- Two of these plates, one above and one below, form a lever that turns a scissor lattice's widening into a strong pull.
- Datum: the pivot in a body ear 14.8 mm thick, which passes between the plates.
- Lattice pin: 66 mm from the datum.
- Pull pin: 14.5 mm from the datum, at 100 degrees to the line to the lattice pin. It carries a roller 15 mm long between the plates.
- All pins have 7 mm shoulders and must turn freely.
- Swing: about 52 degrees.
- Greatest loads on each plate: 3 kN at the pull pin, 3.2 kN at the ear, 0.9 kN at the lattice pin.
- Damp, with grease at the pins.
- 120,000 a year.

At 120,000 a year a flat part with three holes belongs in a blanking tool. I use 3 mm C45 strip, hardened to 38 HRC, tumbled and zinc plated.

The thickness comes from the ear pin: 3,200 N / (7 x 3) = 152 MPa of bearing, modest for this steel. The holes are all 7.2 mm, which gives 0.2 mm of play on the pins.

Round eyes of 7.5, 8.5 and 8 mm radius surround the ear, pull and lattice holes and leave at least 3.9 mm of metal. The largest is at the pull pin. Straight tangents join all three eyes into a full triangle. That makes the plate deepest near the ear, where the long arm bends most, and gives the punch an outline with no inside corners. The plate is the same on both faces, so one blank serves above and below, left and right.

The part in OpenSCAD (millimetres):

```openscad
// Lever plate. Three eyes, for ear, pull pin and lattice, joined by tangents.

$fn = 96;

SHOULDER_D = 7;  // the pins' shoulders
PLAY = 0.1;      // the play on each side of them; the pivots are greased
PIVOT_HOLE = SHOULDER_D + 2 * PLAY;
LONG_ARM = 66;
SHORT_ARM = 14.5;
ARM_ANGLE = 100;
LEVER_T = 3;
LEVER_EAR_R = 7.5;
LEVER_INNER_R = 8.5;
LEVER_TIP_R = 8;

function ray(length, angle) = length * [cos(angle), sin(angle)];

// centre and radius of each eye
eyes = [
    [[0, 0], LEVER_EAR_R],
    [ray(SHORT_ARM, -ARM_ANGLE), LEVER_INNER_R],
    [[LONG_ARM, 0], LEVER_TIP_R],
];

module outline() {
    hull()
        for (eye = eyes)
            translate(eye[0]) circle(r = eye[1]);
}

linear_extrude(LEVER_T)
    difference() {
        outline();
        for (eye = eyes)
            translate(eye[0]) circle(d = PIVOT_HOLE);
    }
```
